Closing the lower end of a motor module that is under vacuum inside, this piece also takes the thrust of the lift that raises the module. The housing has a 168 mm cavity with a 1.9 mm deep step round its mouth for a 165 × 2.5 O-ring, and eight M5 threads on a 186 mm circle, 15 degrees to each side of the four quarter points; at the centre a closed cup with a 35 mm stem enters from outside, its 76 mm flange held by four M4 on a 64 mm circle and its 34 × 2.5 O-ring stretched on the stem. Air presses inward with 2.3 kN, the lift pushes or pulls the cup with up to 2 kN, guide plates limit the width to 200 mm, encoder parts stand 7 mm inside the mouth, and 300 are needed a year.

It is a round lid, so it is turned from a slice of 6061 bar: 198 mm across, 1 mm clear of each guide plate.

A 167.9 mm spigot, 4 mm deep, centres it and carries the large O-ring until the joint is closed; the plate's flat face then squeezes the cord in the housing's step. At the centre hole a second step, 1.9 mm deep, does the same for the cup's O-ring, giving 24 % squeeze.

The web is 11 mm thick. Air alone gives about 9 MPa in a solid disc and roughly twice that at the hole; the lift's 2 kN adds less than 30 MPa, far below the alloy's yield near 275 MPa. The M4 threads end blind, about 2.5 mm short of the inner face, so they open no leak. A 158 mm dish inside takes off about 150 g that the lift would carry.

The model, in build123d:

```python
"""Bottom plate, drawn upside down: z = 0 is the face that meets the housing's mouth, and z runs outward, which is down in the machine."""

import math
from build123d import *

PITCH = {2.5: 0.45, 3: 0.5, 4: 0.7, 5: 0.8, 6: 1, 8: 1.25}
CLEARANCE = {2.5: 2.9, 3: 3.4, 4: 4.5, 5: 5.5, 6: 6.6}
COUNTERBORE = {3: 6.5, 4: 8, 5: 10, 6: 11}
WIDE_PILOT_PLAY = 0.1
LEAD_IN = 0.4
CAVITY_D = 168
LID_D = 198
LID_PCD = 186
LID_SPIGOT = 4
LID_DISH_D = 158
BOTTOM_T = 10
GROOVE_W = 3.2
GROOVE_DEPTH = 1.9
CUP_D = 35
CUP_PCD = 64
DOWN = (Align.CENTER, Align.CENTER, Align.MAX)


def polar(r, angle):
    return r * math.cos(math.radians(angle)), r * math.sin(math.radians(angle))


def circle_of(d, count, start=0):
    return [polar(d / 2, start + 360 * k / count) for k in range(count)]


def both(v):
    return -v, v


def above(z, points):
    """Places on a face that looks up."""
    return [Pos(x, y, z) for x, y in points]


def bore(places, d, depth, lead_in=0):
    with Locations(*places):
        Cylinder(d / 2, depth, align=DOWN, mode=Mode.SUBTRACT)
        if lead_in:
            Cone(d / 2, d / 2 + lead_in, lead_in, align=DOWN, mode=Mode.SUBTRACT)


def tap(places, m, depth, through=False):
    """A thread at its major diameter; a blind one has the tap drill's run-out behind it."""
    bore(places, m, depth)
    if not through:
        bore(places, round(m - PITCH[m], 2), depth + 1.6 * PITCH[m])


def counterbore(places, m, depth, sink):
    bore(places, CLEARANCE[m], depth)
    bore(places, COUNTERBORE[m], sink)


def half_section(start, outside, inside=(), edge=LEAD_IN):
    """Half of a turned piece. outside and inside list (diameter, up to z) from start upward; outer corners are chamfered."""
    def side(steps):
        levels = [start, *(z for _, z in steps)]
        return [Vector(d / 2, z) for (d, _), low, high in zip(steps, levels, levels[1:]) for z in (low, high)]

    corners, points = side(outside) + side(inside or [(0, outside[-1][1])])[::-1], []
    for a, b, c in zip(corners[-1:] + corners, corners, corners[1:] + corners[:1]):
        if edge and b.X > 0 and (b - a).cross(c - b).Z > 0 and min((b - a).length, (c - b).length) > 2.4 * edge:
            points += [b + (a - b).normalized() * edge, b + (c - b).normalized() * edge]
        else:
            points.append(b)
    with BuildSketch(Plane.XZ) as section:
        Polygon(*points, align=None)
    return section.sketch


LID_SCREWS = [polar(LID_PCD / 2, quarter + angle) for quarter in range(0, 360, 90) for angle in both(15)]
CUP_SCREWS = circle_of(CUP_PCD, 4)

with BuildPart() as plate:
    revolve(half_section(-LID_SPIGOT, [(CAVITY_D - WIDE_PILOT_PLAY, 0), (LID_D, BOTTOM_T)],
                         [(LID_DISH_D, -1), (CUP_D, BOTTOM_T - GROOVE_DEPTH), (CUP_D + 2 * GROOVE_W, BOTTOM_T)]), Axis.Z)
    counterbore(above(BOTTOM_T, LID_SCREWS), 5, BOTTOM_T, 3.2)
    tap(above(BOTTOM_T, CUP_SCREWS), 4, 7.4)

result = plate.part
```
